Fingers pull this tab to open a pluggable transceiver's latch and draw the module from its cage. Sizes in mm: x back from the port face, so negative in front; y from the middle; z up from the module's lowest point.

- It joins for good to two upright steel plates, 0.4 thick, at y ±8.275, z 2.55 to 10, from x −1.5 back. Each has six 1.3 holes, at x 0.4 and 3, z 3.9, 6.3 and 8.7.
- The fixed nose between the plates reaches y ±6.9. A sill below lies at z 1.15 to x 4, then rises to z 2.4 at x 5.1. The plates' bridge starts at x 5.7.
- Plugs 13 wide reach x −30; 2 mm cords run on at z 5.55.
- Room: 19 wide, z −0.3 to 13.2, x −60 when pulled 1.6 forward.
- Pull 30 N, at 0 to 70 °C.
- 30,000 a year.

The tab must pass round the plugs and give way when cords or hands push it, so it is a TPU loop, injection moulded over the steel plates. TPU fills the twelve holes. Sheared on both sides of the plate, they see 30 / (12 × 1.33 × 2) = 0.9 MPa, so no glue or rivet is needed.

Two arms, 2.15 wide and 2.3 deep, leave an opening of 14.1 for the plugs and stay 0.15 off the nose. In straight tension 30 N gives them about 3.1 MPa.

The grip starts at x −35.4, beyond the plugs, and ends at −50, so it is at −51.6 when pulled. Its web is 1.2 thick and set about 1 below the rim, which gives the finger an edge to pull on. Its underside stays above z 7.1, clear of the cords' top at 6.55.

The roots' lower rear corners are cut off at a slant, because a square corner would run into the rising sill.

CAD program (build123d, mm):

```python
"""Pull tab."""

from build123d import *

WIDTH, HEIGHT, LENGTH, BOTTOM = 18.35, 8.5, 73, 1.3
SIDE = WIDTH / 2
MID = BOTTOM + HEIGHT / 2
STOP = LENGTH - 4.2  # meets the cage's stop
SHOULDER = STOP - 29.6
THINNEST = 0.6
FIT_DRAFT = 0.5
PLAY = 0.1
FIT = 0.05
LEAD = 0.3
SHEET = 0.4
BEND_R = 0.4
DIP_R = 15
PLATE_Y, ARM_Y, ARM_H, CAM_H = SIDE - THINNEST - PLAY - SHEET / 2, 8.95, 6, 2.2
EAR_X, EAR_TOP, EAR_HOLE, EAR_HOLES = -1.5, 10, 1.3, [(x, z) for x in (0.4, 3) for z in (3.9, 6.3, 8.7)]
ARM = [(EAR_X, PLATE_Y), (12.1, PLATE_Y), (12.9, ARM_Y), (34, ARM_Y),
       (38.55, 7.85), (40.25, SIDE - SHEET / 2), (40.85, SIDE - SHEET / 2)]  # a ramp under 35 degrees to a flush crest
JOG, JOG_END, DIP, HOLLOW, CREST, TIP = ARM[1:]
WIDE_ARM = ARM[:4] + [tuple(a + 0.92 * (b - a) for a, b in zip(DIP, HOLLOW))]  # the full height ends before the hollow's bend
ARM_LOW = MID - ARM_H / 2
BRIDGE_X, BRIDGE_END, BRIDGE_Z, BRIDGE_NOTCH = 5.7, 10.5, 11.05, (10.2, 0.8)
WINDOW_X, WINDOW_END, WINDOW_H, TANG_X, TANG_TIP, TANG_H = 18.4, 22.4, 3.2, 20, 7.2, 1.9
TOOTH_X, TOOTH_END, TOOTH_H = 7.4, 9.2, 1.1  # ends the stroke both ways in a slot of the module's shell, and carries pull and push
TAB_W, TAB_ARM, TAB_T, TAB_TOP, TAB_REAR, TAB_R, TAB_EDGE = 18.4, 2.15, 2.3, 11.5, 5.5, 4, 0.4
WAVE = [(-19.3, TAB_TOP), (-28.5, 9.3), (-36.5, 9.6), (-50, 9.5)]
ROOT_X, ROOT_CHAMFER, GRIP_X, GRIP_T = -3.1, (1.9, 2.45), -35.4, 1.2
CUT = Mode.SUBTRACT


def level(z):
    return Plane.XY.offset(z)


def across(x):
    return Plane.YZ.offset(x)


def span(u0, u1, width, at=(0,), r=0, mode=Mode.ADD):
    """Rectangles from u0 to u1, each centred on one of at."""
    with Locations([((u0 + u1) / 2, v) for v in at]):
        if r:
            RectangleRounded(u1 - u0, width, r, mode=mode)
        else:
            Rectangle(u1 - u0, width, mode=mode)


def bend_radius(corner):
    return DIP_R if corner == DIP else BEND_R


def strip(points):
    """The section of the slider's strip along a middle line with bent corners."""
    with BuildSketch(mode=Mode.PRIVATE) as section:
        with BuildLine() as middle:
            FilletPolyline(*points, radius=[bend_radius(corner) + SHEET / 2 for corner in points[1:-1]])
        trace(middle.line, line_width=SHEET)
    return section.sketch


def make_slider():
    """The steel part whose front ends are the two plates; the tab is moulded round them."""
    chord, depth = BRIDGE_NOTCH
    with BuildPart() as slider:
        with BuildSketch():
            add(strip(WIDE_ARM))
        extrude(amount=EAR_TOP)
        with BuildSketch(Plane.XZ):
            span(EAR_X, BRIDGE_END, EAR_TOP - ARM_LOW, ((EAR_TOP + ARM_LOW) / 2,))
            span(TOOTH_X, TOOTH_END, 2 * TOOTH_H, (ARM_LOW,), r=LEAD)
            span(BRIDGE_X, SHOULDER, ARM_H, (MID,))
            span(WINDOW_X, WINDOW_END, WINDOW_H, (MID,), r=0.25, mode=CUT)
            with Locations(*EAR_HOLES):
                Circle(EAR_HOLE / 2, mode=CUT)
        extrude(amount=SIDE, both=True, mode=Mode.INTERSECT)
        with BuildSketch(level(MID - CAM_H / 2)):
            add(strip(ARM[2:]))
            span(0, HOLLOW[0] - 1, WIDTH, (ARM_Y,), mode=CUT)
        extrude(amount=CAM_H)
        chamfer(slider.edges().group_by(Axis.X)[-1].filter_by(Axis.Y), LEAD)  # finds its notch in the module's shell on the way back
        with BuildSketch(level(MID - TANG_H / 2)):
            add(strip([(WINDOW_X, ARM_Y), (TANG_X, ARM_Y), (TANG_X, TANG_TIP)]))
        extrude(amount=TANG_H)
        mirror(about=Plane.XZ)
        with BuildSketch(across(BRIDGE_X)):
            top = BRIDGE_Z + SHEET / 2
            add(strip([(-PLATE_Y, EAR_TOP), (-PLATE_Y, top), (PLATE_Y, top), (PLATE_Y, EAR_TOP)]))
        extrude(amount=BRIDGE_END - BRIDGE_X, dir=(1, 0, 0))
        with BuildSketch(level(BRIDGE_Z)):
            with BuildLine():
                arc = ThreePointArc((BRIDGE_X, -chord / 2), (BRIDGE_X + depth, 0), (BRIDGE_X, chord / 2))
                Line(arc @ 1, arc @ 0)
            make_face()
        extrude(amount=SHEET, dir=(0, 0, 1), mode=CUT)
    return slider.part


def wave(drop, depth):
    """The tab's side view: a band of this depth that begins drop under its top."""
    with BuildSketch(mode=Mode.PRIVATE) as band:
        with BuildLine():
            for down in (drop, drop + depth):
                kink, low, turn, end = [(x, z - down) for x, z in WAVE]
                Line((TAB_REAR, kink[1]), kink)
                dip = ThreePointArc(kink, low, turn)
                TangentArc(turn, end, tangent=dip % 1)
            for x, z in ((TAB_REAR, TAB_TOP), WAVE[-1]):
                Line((x, z - drop), (x, z - drop - depth))
        make_face()
    return band.sketch


def tab_body():
    end, under = WAVE[-1][0], TAB_TOP - TAB_T
    inner, arms = TAB_W - 2 * TAB_ARM, ((TAB_W - TAB_ARM) / 2, (TAB_ARM - TAB_W) / 2)
    with BuildPart() as tab:
        with BuildSketch(Plane.XZ):
            add(wave(0, TAB_T))
        extrude(amount=TAB_W / 2, both=True)
        with BuildSketch():
            span(end + 0.05, TAB_REAR + 2 * TAB_R, TAB_W, r=TAB_R)
            span(end + TAB_ARM, TAB_REAR + 2 * TAB_R, inner, r=TAB_R - 1.5, mode=CUT)
        extrude(amount=TAB_TOP + 1, mode=Mode.INTERSECT)
        faces = tab.faces().filter_by(lambda face: abs(face.normal_at().Z) > 0.8)
        rims = [e for f in faces for e in f.edges() if e.bounding_box().size.X > 0.01 or e.center().X < end + 3]
        fillet(rims, TAB_EDGE)

        # Dished grip
        with BuildPart():
            with BuildSketch(Plane.XZ):
                add(wave(TAB_T - GRIP_T - FIT, GRIP_T))
            extrude(amount=TAB_W / 2, both=True)
            with BuildSketch():
                span(end + 1, GRIP_X + TAB_R, TAB_W - 2, r=TAB_R - 1)
                span(GRIP_X, 0, TAB_W, mode=CUT)
            extrude(amount=TAB_TOP, mode=Mode.INTERSECT)

        # Roots, moulded round the slider's ears
        with BuildPart() as roots:
            with BuildSketch(level(under + 0.5)):
                span(ROOT_X - 1, TAB_REAR, TAB_ARM, arms)
            extrude(amount=BOTTOM - under - 0.5, taper=FIT_DRAFT)
            with BuildSketch(Plane.XZ) as root:
                Polygon((ROOT_X, BOTTOM), (TAB_REAR - ROOT_CHAMFER[0], BOTTOM), (TAB_REAR, BOTTOM + ROOT_CHAMFER[1]), (TAB_REAR, TAB_TOP),
                        (ROOT_X - 2, TAB_TOP), (ROOT_X - 2, under), (ROOT_X - 0.1, under), align=None)
                fillet(root.vertices().sort_by_distance((ROOT_X, under))[0], 0.9)
            extrude(amount=TAB_W, both=True, mode=Mode.INTERSECT)
            fillet(roots.edges().filter_by(lambda e: abs(e.center().Y) > TAB_W / 2 - 0.2 and e.center().Z < under + FIT and e.center().X < TAB_REAR - 0.2), 0.3)
    return tab.part


with BuildPart() as tab:
    add(tab_body())
    add(make_slider(), mode=CUT)

result = tab.part
```
